Please design the rear top cover of a small folding quadcopter, 100,000 a year. Datum: floor at the craft's centre, y to the tail, z up, mm.

The lower body meets it at z 24.6: half-width 22 to y 46, then 17.5 at y 58, plus Ø19.6 lugs round the rear hinges (±40.4, 44.8). An O-ring there is closed at z 24.5 (20 N). The Ø5.6 hinge post ends at 24.9; its Ø3.5 socket's floor is at 19.3, with a 1.7 mm screw from below. Loose detents at (±23.9, 42), top 25.2, must not lift.

Other screw sockets, Ø3.75: (±7, −17.3), floor 37.7; (±28.8, 33.9), floor 18.5.

The canopy's edge runs along y −20 to x ±17.8, then to (±21.5, −8). Its two tabs, x ±10.5 to ±15.5, z 44.8–46, reach back under the cover to y −17.8 and must be kept down. Front arms need open sides ahead of y −7.7, below z 43.9; folded, their pods lie over the rear lugs, undersides at z 28. Button: Ø9 at (0, −9.2), flange top 45.1. Tail lamp: 16 × 2.6 at y 51.3, seat 38.7. Battery top: 24.4, with a rib 1.2 high at x 3.2–4.4.

The cover has to close the body and also hold the rear hinges down, so it needs stiff bosses in a light skin. I mould it in ABS, 1.2 mm thick, faceted and drawn straight up from the seam.

Over each hinge a ring comes down to z 24.5 and squeezes the O-ring. Inside the ring a 3.4 mm boss enters the post's socket, so the screw pulls cover and post together and the arm stays free to turn. Four more bosses hang into the other sockets, which locate the cover before any screw is driven.

The button's hole is 9.4 mm wide in a local collar whose underside, at z 45.6, leaves 0.5 mm above the flange, so the cover can't hold the switch down. Two ribs under the roof end at z 24.6, 0.2 mm above the battery, and lead it in. A notch in the tail wall passes the battery's rib. Two pins keep the detents down.

The part in CadQuery (millimetres):

```python
"""Upper shell."""

import math
import cadquery as cq

ROTOR_X, ROTOR_Y = 98, 78
REAR_Z = 15
REAR_ANGLE = 30
REAR_ARM = 66.5
WALL = 1.2
THIN = 1.1
DRAFT, FINE = 1, 0.5  # degrees
PLAY = 0.2
BEAM_Z1 = 9.4
SEAM_Z = 24.6
TUB_X = 22
TUB_CORNER = 46
TAIL_X = 17.5
TAIL_Y = 58
NOSE_X = 17.6
NOSE_Y = -53.2
WING_X = 32.2
WING_FRONT = -43.3
WING_REAR = -9.4
LUG_W, LUG_TOP, LUG_LENGTH = 19.6, 27, 30
CANOPY_REAR = -20
CANOPY_PEAK = (21.5, -8)
SHELL_ROWS = [
    (-22, TUB_X, (21.8, 38), (21.5, 45.1), (17.7, 47.2)),
    (-8, TUB_X, (21.8, 38), (21.5, 44.6), (16.7, 47.4)),
    (33, TUB_X, (20.7, 37.3), (18.5, 42.6), (13.8, 45.2)),
    (TUB_CORNER, TUB_X, (17, 33.5), (12.9, 40.4), (10.6, 41.5)),
    (50, 20.5, (15.5, 32.5), (11.5, 39.6), (9.9, 40.5)),
    (TAIL_Y, TAIL_X, (14, 31), (11.3, 38.8), (9.7, 39.7)),
]
CROWN, TAIL_LEAN, ROOF_Z = 0.7, 3.7, 50  # ROOF_Z lies just above the whole body
BACK_SEAM = (32.4, 0.5, 0.3, 41)  # the line across the back: y, width, depth, z of its ends
BUTTON_Y = -9.2
BUTTON_D = 9
DISH_D = 11.8
TAIL_LAMP_Y, TAIL_LAMP_W, TAIL_LAMP_L, TAIL_LAMP_TOP = 51.3, 16, 2.6, 41.6
GLUE_GAP = 0.1
POST_D = 5.6
THRUST_D = 9.8
HINGE_GAP = 0.1
HINGE_SEAT, HINGE_BOSS_Z, HINGE_BOSS_D = -0.8, 4.3, 3.4  # the pivot screw's head; where the boss from above stands in the post, and its tip
DETENT_H = 6.2
DETENT_UP = 4
LEAF_Y = 5.9
LEAF_L = 11
LEAF_ROOT = 1.9
KEY_L, KEY_W = 4.6, 3.2
REAR_DETENT = 80
LARGE = (1.7, 3.2, 1.41, 1.35)
BODY_SCREW_L = 6
HINGE_SCREW_L = 10
GRIP = 1.2
SHELL_SCREW = (7, -17.3, 36.5)
LUG_SCREW = (15.5, -3.6, 17.3)
PACK_TOP = 24.4
PACK_KEY = (3.2, 4.4, 10, 1.2)  # the rib on the lid that refuses an upturned battery: from x, to x, to y, height
BUTTON_SEAT = 45.6
TAIL_SEAT = 38.7
REAR_LEFT = cq.Location((-ROTOR_X, ROTOR_Y, REAR_Z), (0, 0, 1), -REAR_ANGLE)
REAR_HINGE = REAR_LEFT * cq.Location((REAR_ARM, 0, -REAR_Z))


def slope(angle):
    return math.tan(math.radians(angle))


def prism(points, z0, z1):
    """An outline of (x, y) points extruded from z0 to z1."""
    return cq.Workplane(origin=(0, 0, z0)).polyline(points).close().extrude(z1 - z0)


def brick(x0, x1, y0, y1, z0, z1, angle=0):
    """A block from z0 to z1; it narrows toward z1 by the draft angle."""
    return (
        cq.Workplane(origin=((x0 + x1) / 2, (y0 + y1) / 2, z0))
        .rect(x1 - x0, y1 - y0)
        .extrude(z1 - z0, taper=angle)
    )


def turned(profile, at=(0, 0)):
    """A profile of (r, z) points revolved about an upright axis."""
    return (
        cq.Workplane("XZ")
        .polyline(profile)
        .close()
        .revolve(360, (0, 0, 0), (0, 1, 0))
        .translate((at[0], at[1], 0))
    )


def post(d, z0, z1, angle=FINE, at=(0, 0), lead=0):
    """A round boss or core pin of diameter d at z0 that narrows toward z1, with a lead-in chamfer at its tip."""
    tip, way = d / 2 - abs(z1 - z0) * slope(angle), math.copysign(1, z1 - z0)
    end = [(tip + lead * slope(angle), z1 - way * lead), (tip - lead, z1)] if lead else [(tip, z1)]
    return turned([(0, z0), (d / 2, z0), *end, (0, z1)], at)


def bore(d, z0, z1, angle=0, at=(0, 0), lead=0.3):
    """A hole from its mouth at z0 to its floor at z1, where it is d across, with a lead-in chamfer."""
    way = math.copysign(1, z1 - z0)
    mouth = d / 2 + abs(z1 - z0) * slope(angle)
    return turned([(0, z0), (mouth + lead, z0), (mouth, z0 + way * lead), (d / 2, z1), (0, z1)], at)


def pair(shape):
    """A feature and its mirror image on the other side of the body."""
    return shape.union(shape.mirror("YZ"))


def placed(shape, location):
    return cq.Workplane(obj=shape.val().moved(location))


def inset(points, by):
    """An open chain of points, moved to its left by a wall's thickness."""
    ways = [(cq.Vector(*b) - cq.Vector(*a)).normalized() for a, b in zip(points, points[1:])]
    normals = [cq.Vector(-w.y, w.x) for w in ways]
    mitres = [(a + b) * (1 / (1 + a.dot(b))) for a, b in zip([normals[0], *normals], [*normals, normals[-1]])]
    return [(x + by * m.x, y + by * m.y) for (x, y), m in zip(points, mitres)]


def vault(y, half, wall=0):
    """A section across the body at y: facets through the (x, z) points on both sides, and a crowned top."""
    top = half[-1][1] + CROWN
    half = inset([*half, (0, top + CROWN)], wall)[:-1]
    if wall:
        half[0] = (half[0][0], half[0][1] - 1)
    points = [*((-x, z) for x, z in reversed(half)), *half]
    return (
        cq.Workplane("XZ", origin=(0, y, 0))
        .polyline(points)
        .threePointArc((0, top - wall), points[0])
        .close()
        .val()
    )


def upper_skin(wall=0):
    """The upper shell's hull and lug tops; with a wall, the room in them."""
    sections = [vault(y, [(x, SEAM_Z), *facets], wall) for y, x, *facets in SHELL_ROWS]
    behind = (
        cq.Workplane(cq.Plane((0, TAIL_Y, SEAM_Z), (1, 0, 0), (0, TAIL_LAMP_TOP - SEAM_Z, TAIL_LEAN)))
        .workplane(offset=-wall)
        .rect(100, 100)
        .extrude(20)
    )
    r = LUG_W / 2 - wall
    z0, z1 = (SEAM_Z - 1, LUG_TOP - THIN) if wall else (SEAM_Z, LUG_TOP)
    lug = (
        cq.Workplane(origin=(0, 0, z0))
        .moveTo(0, r)
        .threePointArc((-r, 0), (0, -r))
        .lineTo(LUG_LENGTH, -r)
        .lineTo(LUG_LENGTH, r)
        .close()
        .extrude(z1 - z0, taper=DRAFT)
    )
    if not wall:
        lug = lug.faces(">Z").edges().fillet(0.5)
    return (
        cq.Workplane(obj=cq.Solid.makeLoft(sections, True))
        .cut(behind)
        .union(pair(placed(lug, REAR_HINGE)))
    )


def canopy_plan(z, gap=0):
    """Straight sides, a notch for the upper shell, and a scallop over each headlight."""
    peak_x, peak_y = CANOPY_PEAK
    return (
        cq.Workplane(origin=(0, 0, z))
        .moveTo(0, NOSE_Y - 0.3)
        .lineTo(NOSE_X + gap, NOSE_Y - 0.3)
        .lineTo(NOSE_X + gap, NOSE_Y + 1.2)
        .threePointArc((23.6 + gap, -45.6 - gap), (WING_X + 1, WING_FRONT + 0.6 - gap))
        .lineTo(WING_X + 1, WING_REAR + gap)
        .lineTo(peak_x - gap, peak_y + gap)
        .lineTo(NOSE_X + 0.2 - gap, CANOPY_REAR + gap)
        .lineTo(0, CANOPY_REAR + gap)
        .mirrorY()
    )


def hanging_boss(at, roof, seat, screw, tip=None):
    return post((tip or screw[0] + 1.9) + 2 * (roof - seat - GRIP) * slope(DRAFT), roof, seat + GRIP, DRAFT, at, 0.2)


def pilot(at, mouth, floor, screw):
    return bore(screw[3], mouth, floor, 0, at, 0.2)


def mirrored(x, y, *_):
    return [(-x, y), (x, y)]


LUG_SCREW_AT = (REAR_HINGE * cq.Location((LUG_SCREW[0], LUG_SCREW[1], 0))).toTuple()[0]
SHELL_WELLS = [(at, SHELL_SCREW[2]) for at in mirrored(*SHELL_SCREW)] + [(at, LUG_SCREW[2]) for at in mirrored(*LUG_SCREW_AT)]
KEY_X, KEY_Y = LEAF_L + THIN + KEY_L / 2, LEAF_Y + LEAF_ROOT / 2


def top_bearing(base, roof):
    """Over a hinge: the ring that squeezes the O-ring, and the boss that the pivot's screw draws down into the post."""
    face = base + BEAM_Z1 + HINGE_GAP
    return (
        post(THRUST_D, roof, face, DRAFT)
        .cut(bore(POST_D + PLAY, face, roof, FINE, lead=0.1))
        .union(hanging_boss((0, 0), roof, base + HINGE_BOSS_Z - GRIP, LARGE, HINGE_BOSS_D))
    )


def pivot_pilot(base):
    return pilot((0, 0), base + HINGE_BOSS_Z, base + HINGE_SEAT + HINGE_SCREW_L + 0.8, LARGE)


def detent_keeper(key, z, roof):
    """Hangs over a detent's eye and keeps it on its key."""
    return placed(post(2.6, roof, z + DETENT_UP + DETENT_H + PLAY, DRAFT, (KEY_X, KEY_Y + KEY_W / 2)), key)


REAR_KEY = REAR_HINGE * cq.Location((0, 0, 0), (0, 0, 1), REAR_DETENT - 90)
CANOPY_TAB = (10.5, 15.5, 44.8, 46)  # from x, to x, underside, top
SCOOP = [(19, 12), (16.2, 0), (17.9, -6.8)]


def shell_front():
    """What is cut from the front of the upper shell's side walls, where the arms come out."""
    return brick(-WING_X, WING_X, NOSE_Y, CANOPY_PEAK[1] + 0.3, SEAM_Z - 1, 43.9, DRAFT)


def key_notch():
    """Lets the battery's key through the tail wall."""
    x0, x1, _, high = PACK_KEY
    return brick(x0 - 0.4, x1 + 0.4, TAIL_Y - 3, TAIL_Y + 1, SEAM_Z, PACK_TOP + high + 0.3, 3)


hull = upper_skin()
room = upper_skin(WALL)
canopy = canopy_plan(43.8, 0.1).extrude(ROOF_Z - 43.8)

inner = cq.Workplane()
for at, seat in SHELL_WELLS:
    inner = inner.union(hanging_boss(at, ROOF_Z if seat > SEAM_Z else LUG_TOP - 0.3, seat, LARGE))
inner = inner.union(post(DISH_D + 1.8, ROOF_Z, BUTTON_SEAT, DRAFT, (0, BUTTON_Y)))
inner = inner.union(brick(-TAIL_LAMP_W / 2 - 1, TAIL_LAMP_W / 2 + 1, TAIL_LAMP_Y - 2.4, TAIL_LAMP_Y + 2.4, 45, TAIL_SEAT, DRAFT))
inner = inner.union(pair(brick(5.5, 6.9, 37, 47.5, 46, PACK_TOP + PLAY, FINE)))  # lead the battery in and hold it down
inner = inner.cut(
    cq.Workplane("YZ", origin=(-7, 0, 0))
    .polyline([(44, SEAM_Z), (47.5, SEAM_Z), (47.5, SEAM_Z + 2)])
    .close()
    .extrude(14)
)
inner = inner.union(pair(brick(*CANOPY_TAB[:2], CANOPY_REAR, CANOPY_REAR + 2.4, ROOF_Z, CANOPY_TAB[3] + 0.05)))
backing = prism([(22, 14), (18.2, 14), (15, 0.5), (17.2, -9.5), (19.6, -7), (22, -5)], 40, ROOF_Z)
backing = backing.cut(room.translate((0, 0, -0.8)))
inner = inner.union(pair(backing))
inner = inner.intersect(upper_skin(WALL / 2).union(brick(-WING_X, WING_X, 0, TAIL_Y, 0, SEAM_Z)))

scoop = prism(SCOOP, 40, ROOF_Z).cut(hull.translate((0, 0, -0.9)))

y, wide, deep, low = BACK_SEAM
seam = brick(-TUB_X, TUB_X, y - wide / 2, y + wide / 2, low, ROOF_Z).cut(hull.translate((0, 0, -deep)))

shell = hull.cut(room).cut(shell_front()).cut(canopy)
shell = shell.union(inner.cut(canopy))
shell = shell.union(pair(placed(top_bearing(REAR_Z, LUG_TOP - THIN), REAR_HINGE)))
shell = shell.union(pair(detent_keeper(REAR_KEY, REAR_Z, LUG_TOP - THIN)))
shell = shell.cut(pair(scoop))
for at, seat in SHELL_WELLS:
    shell = shell.cut(pilot(at, seat + GRIP, seat + BODY_SCREW_L + 2, LARGE))
shell = shell.cut(pair(placed(pivot_pilot(REAR_Z), REAR_HINGE)))
shell = shell.cut(seam)
shell = shell.cut(key_notch())
hole = BUTTON_D / 2 + PLAY
shell = shell.cut(
    turned(
        [
            (0, BUTTON_SEAT),
            (hole + 0.3, BUTTON_SEAT),
            (hole, BUTTON_SEAT + 0.3),
            (hole, 47.1),
            (DISH_D / 2 - 0.4, 47.1),
            (DISH_D / 2 + 0.3, 49),
            (0, 49),
        ],
        (0, BUTTON_Y),
    )
)
tail_lamp = (
    cq.Workplane(origin=(0, TAIL_LAMP_Y, TAIL_SEAT))
    .rect(TAIL_LAMP_W + GLUE_GAP, TAIL_LAMP_L + GLUE_GAP)
    .extrude(45 - TAIL_SEAT)
    .edges("|Z")
    .fillet(0.6)
)
shell = shell.cut(tail_lamp)

result = shell
```
